Seven crimped contacts in the nose of a car-charging connector need a common back stop, which also squeezes their 2 mm silicone seal to 1.5 mm and seats a coding resistor, 4 mm across and 9 long, at (0, 10.5). From the nose's axis in its rear plane, seen from the car, five power contacts lie at (0, 0), (±16, 0) and (±8, -13.9) mm, with 6 mm shoulders in that plane and 4.4 mm barrels reaching 6.5 mm back; two signal contacts at (±8, 11.2) have 4 mm shoulders and 2.8 mm barrels; the nose offers a rim 48.6 to 53.2 mm across and three bosses for 2.9 mm screws at radius 21.5, at 90, 210 and 330°. Plugging in pushes the contacts back with up to 100 N together, at 400 V between phases, in a room 53 mm across and 13 deep; 20,000 are needed a year. The cores and the resistor's two leads are threaded through the stop before the contacts are crimped on, and it is slid back along them to make room for the tool; the earth contact, at (0, 0), takes a 3.7 mm core and one of the 0.5 mm² leads together.

The seal's squeeze should not depend on how hard the screws are turned. The part is therefore a flat disc, 52 mm across and 4.5 thick, that comes to rest on the nose's rim and leaves the seal its 1.5 mm, a squeeze of 25 %.

Holes of 4.7 and 3.1 mm let the barrels through but stop the shoulders. Even if one power contact took all 100 N, its ring of 0.785 x (6² - 4.7²) = 10.9 mm² would see only 9 MPa.

The earth hole has more to pass: the 3.7 mm core and a thin-walled lead, 1.6 mm across, need 5.3 mm side by side, 0.6 mm more than a 4.7 mm hole has. That hole is therefore 5 mm wide, with a round-floored groove along its whole length on the resistor's side, 1.8 mm wide and 0.5 mm deep. Core and lead then have 5.5 mm, 0.2 mm more than they need, so that the stop can slide. The groove stays behind the 6 mm shoulder and takes 0.65 mm² of its ring, which leaves 0.785 x (6² - 5²) - 0.65 = 8 mm²; 100 N would load that to 12.5 MPa. Outside the groove the sleeve still has a wall of 0.8 mm.

Each hole continues in a sleeve that ends level with the barrel, 2 mm behind the disc, so the bare crimps are walled off from one another. The resistor's pocket is 4.5 mm deep and blind: 2 mm of plastic stays in front of it, and the face on the seal is unbroken there.

Glass-filled PA6 keeps the disc flat between three screws, and the flame-retardant grade suits contact with live metal. It is injection moulded, with the sleeves drafted toward the back.

The model, in build123d:

```python
"""Retainer. The origin lies on the nose's axis, 7.5 mm in front of its rear plane; z points toward the car."""

from math import cos, radians, sin, tan
from build123d import *

DRAFT = 0.6
POWER_WAYS = {"PE": (0, 0), "N": (16, 0), "L3": (8, -13.9), "L2": (-8, -13.9), "L1": (-16, 0)}  # seen from the car, CP, L1 and L2 lie on the left
SIGNAL_WAYS = {"CP": (-8, 11.2), "PP": (8, 11.2)}
POWER_TUBE = 13.8
SIGNAL_TUBE = 9.3
RETAINER_Z = -7.5
RETAINER_T = 4.5
BARREL_Z = -14
SLEEVE_R = 26.6
RESISTOR = Pos(0, 10.5, RETAINER_Z - 2)
RESISTOR_D = 4
EARTH_HOLE, LEAD_GROOVE = 5, (1.8, 0.5)  # groove: width, depth
RETAINER_SCREWS = [(21.5 * cos(radians(a)), 21.5 * sin(radians(a))) for a in (90, 210, 330)]
POWER_SOCKET = dict(mouth=27, grip=5.7, relief=6.3, depth=21, drilled=21.5, slit=19, kerf=0.8, finger=8, body=8.6, collar=10.5, shank=6, barrel=4.4, core=2.4)
SIGNAL_SOCKET = dict(mouth=17.5, grip=2.8, relief=3.2, depth=10, drilled=12, slit=11, kerf=0.8, finger=4.4, body=5.4, collar=7, shank=4, barrel=2.8, core=1.2)


def at(place, *point):
    return tuple((place * Pos(*point)).position)


def turned(profile, *rounds):
    """A body about z from (r, z) corners; rounds are (corner number, radius)."""
    with BuildPart() as body:
        with BuildSketch(Plane.XZ) as section:
            Polygon(*profile, align=None)
            for corner, radius in rounds:
                fillet(section.vertices().sort_by_distance((*profile[corner], 0))[0], radius)
        revolve(axis=Axis.Z)
    return body.part


def post(d, tip, root):
    """A drafted boss or core pin on z, d across at its tip."""
    return turned([(0, tip), (d / 2, tip), (d / 2 + abs(tip - root) * tan(radians(DRAFT)), root), (0, root)])


WAYS = [(POWER_WAYS, POWER_TUBE, POWER_SOCKET), (SIGNAL_WAYS, SIGNAL_TUBE, SIGNAL_SOCKET)]

with BuildPart() as retainer:
    add(post(2 * SLEEVE_R - 1, RETAINER_Z - RETAINER_T, RETAINER_Z))
    for ways, _, s in WAYS:
        with Locations(*ways.values()):
            add(post(s["barrel"] + 3.4, BARREL_Z, RETAINER_Z))
            add(post(s["barrel"] + 0.3, RETAINER_Z, BARREL_Z), mode=Mode.SUBTRACT)
    # The earth core and a lead of the resistor pass side by side
    add(post(EARTH_HOLE, RETAINER_Z, BARREL_Z), mode=Mode.SUBTRACT)
    with Locations((0, (EARTH_HOLE - LEAD_GROOVE[0]) / 2 + LEAD_GROOVE[1])):
        add(post(LEAD_GROOVE[0], RETAINER_Z, BARREL_Z), mode=Mode.SUBTRACT)
    with Locations(at(RESISTOR, 0, 0, 0)[:2]):  # pocket for the coding resistor
        add(post(RESISTOR_D + 2.6, BARREL_Z, RETAINER_Z))
        add(post(RESISTOR_D + 0.1, RESISTOR.position.Z, BARREL_Z), mode=Mode.SUBTRACT)
    with Locations(RETAINER_SCREWS):
        Hole(1.6)

result = retainer.part
```
